- Upper end of a walking robot's shin. It holds the knee servo's case and the round shaft that leads to the foot.
- Eight a year, for dry indoor use.
- Datum: knee axis at x 0, running along y; the foot lies toward +x.
- Servo case: 38.3 mm across y, 25 mm deep, ending at x 38.5. Both faces have four M2 threads, 5 mm deep, on a 16.7 mm circle about x 25. Tail corners are stepped back 6 × 6 mm, 2.5 mm deep. Screws are M2 × 6.
- The thigh's fork passes outside, with its inner faces at y ±23.6.
- Shaft: 10 mm diameter on the x axis, its end at x 48, with an M3 thread 8 mm deep in that end. The screw is an M3 × 12 cap head.
- The foot bears at x 95.5. The knee can stall at 1.4 N m, which is 14.7 N sideways there.

Sideways load at the foot tries to lever the shaft out of its seat, so the bracket is a U round the servo's tail with a thick block beneath. It is carbon-fibre-filled PLA, printed lying so the layers run round the U, with 60 % infill for the block.

The cheeks are 3 mm thick and end at y ±22.3, inside the thigh's fork. Keys in the stepped corners stop and align the case, and the mouth is bevelled so it slides in.

The block is 20 × 24 mm with a 10.2 mm bore, 12 mm deep, leaving 4.9 mm of wall at the thinnest. The foot's 14.7 N acts 41.5 mm from the middle of the seat: 0.61 N m, which presses the bore's mouth with about 6 × 610 / (10 × 12²) = 2.5 MPa.

The M3 screw comes from inside the U before the servo goes in. Its head is sunk 0.2 mm below the floor, clear of the case, and 6.2 mm of thread engages the shaft.

The model, in CadQuery:

```python
"""Foot bracket."""

import cadquery as cq

SERVO_LENGTH = 51
SERVO_WIDTH = 25
SERVO_HEIGHT = 38.3
SERVO_NOSE = SERVO_WIDTH / 2
SERVO_TAIL = SERVO_LENGTH - SERVO_NOSE
SERVO_FACE = SERVO_HEIGHT / 2
TAIL_PATTERN = 25
PATTERN_R = 8.35  # Lynxmotion SES pattern: four holes on a 16.7 circle
CORNER_STEP = 6
LINK_R = 12
FORK_PLAY = 0.15  # a side; the cheeks spring in as their screws are tightened
CLAMP_IN, CLAMP_OUT = SERVO_FACE + FORK_PLAY, 22.3
ACCESS_D = 7
SCREW_BORE = 4.4
SCREW_FIT = 2.1  # drilled in a jig, so that the screws of a fork carry its torque as pins
KEY_PLAY, KEY_WIDTH, KEY_HEIGHT, KEY_LEAD = 0.15, 3.5, 2.2, 1.2
CASE_SEAT = 21.1
LEAD_IN = 0.6
WALL = 4
BRACKET_FLOOR, BRACKET_END, BLOCK_END, BLOCK_SIDE = SERVO_TAIL + 0.5, 44, 60, 20
SHAFT_SEAT, SHAFT_SCREW_SEAT = 48, 42.2
SHAFT_D = 10
M3_CLEAR = 3.4


def pattern_holes(centre, outward, face, seat):
    """The cutter for one cheek: an access hole and four counterbored screw holes."""
    origin = cq.Vector(*centre) + cq.Vector(*outward) * face
    plane = cq.Plane(origin=origin, xDir=(1, 0, 0), normal=outward)
    holes = (
        cq.Workplane(plane)
        .circle(ACCESS_D / 2)
        .polarArray(PATTERN_R, 0, 360, 4)
        .circle(SCREW_FIT / 2)
        .extrude(-WALL)
    )
    bores = (
        cq.Workplane(plane)
        .polarArray(PATTERN_R, 0, 360, 4)
        .circle(SCREW_BORE / 2)
        .extrude(seat - face)
    )
    return holes.union(bores)


def cheek(plane, root, axis):
    """A cheek's outline, from its root to a round end about the axis."""
    return (
        cq.Workplane(plane)
        .moveTo(root, -LINK_R)
        .lineTo(root, LINK_R)
        .lineTo(axis, LINK_R)
        .threePointArc((axis - LINK_R, 0), (axis, -LINK_R))
        .close()
    )


def lead_in(plane, tip, way, gap):
    """The wedge that opens a fork's mouth."""
    half = [(tip - way * 3 * LEAD_IN, gap), (tip + way * 3 * LEAD_IN, gap + 2 * LEAD_IN)]
    return cq.Workplane(plane).polyline(half + [(x, -y) for x, y in reversed(half)]).close()


def corner_keys(end):
    """Two keys that stand in the lowered corners of a servo's tail, and stop and clock it as it slides in"""
    x, y = SERVO_TAIL - CORNER_STEP + KEY_PLAY, SERVO_NOSE - CORNER_STEP + KEY_PLAY
    return (
        cq.Workplane("XZ")
        .workplane(offset=CLAMP_IN - KEY_HEIGHT)
        .polyline([(x + KEY_LEAD, y), (end, y), (end, y + KEY_WIDTH), (x, y + KEY_WIDTH), (x, y + KEY_LEAD)])
        .close()
        .extrude(KEY_HEIGHT)
        .mirror("XY", union=True)
    )


def tail_keys(wall):
    """Those keys on both cheeks of a fork that ends at that wall."""
    return corner_keys(wall).mirror("XZ", union=True)


def make_foot_bracket():
    """Knee axis at the origin, foot toward +x: a U on the servo's tail, with a block for the shaft."""
    block = (
        cq.Workplane("YZ", origin=(BRACKET_END, 0, 0))
        .rect(BLOCK_SIDE, 2 * LINK_R)
        .extrude(BLOCK_END - BRACKET_END)
    )
    bracket = (
        cheek("XZ", BRACKET_END, TAIL_PATTERN)
        .extrude(CLAMP_OUT, both=True)
        .cut(cheek("XZ", BRACKET_FLOOR, TAIL_PATTERN).extrude(CLAMP_IN, both=True))
        .union(tail_keys(BRACKET_FLOOR))
        .union(block)
        .copyWorkplane(cq.Workplane("YZ", origin=(BLOCK_END, 0, 0)))
        .cskHole(SHAFT_D + 0.2, SHAFT_D + 2 * LEAD_IN, 90, depth=BLOCK_END - SHAFT_SEAT)
        .copyWorkplane(cq.Workplane(cq.Plane(origin=(BRACKET_FLOOR, 0, 0), xDir=(0, 1, 0), normal=(-1, 0, 0))))
        .cboreHole(M3_CLEAR, 6.2, SHAFT_SCREW_SEAT - BRACKET_FLOOR, depth=SHAFT_SEAT - BRACKET_FLOOR)
        .cut(lead_in("XY", TAIL_PATTERN - LINK_R, -1, CLAMP_IN).extrude(LINK_R, both=True))
    )
    for side in (-1, 1):
        bracket = bracket.cut(pattern_holes((TAIL_PATTERN, 0, 0), (0, side, 0), CLAMP_OUT, CASE_SEAT))
    return bracket


result = make_foot_bracket()
```
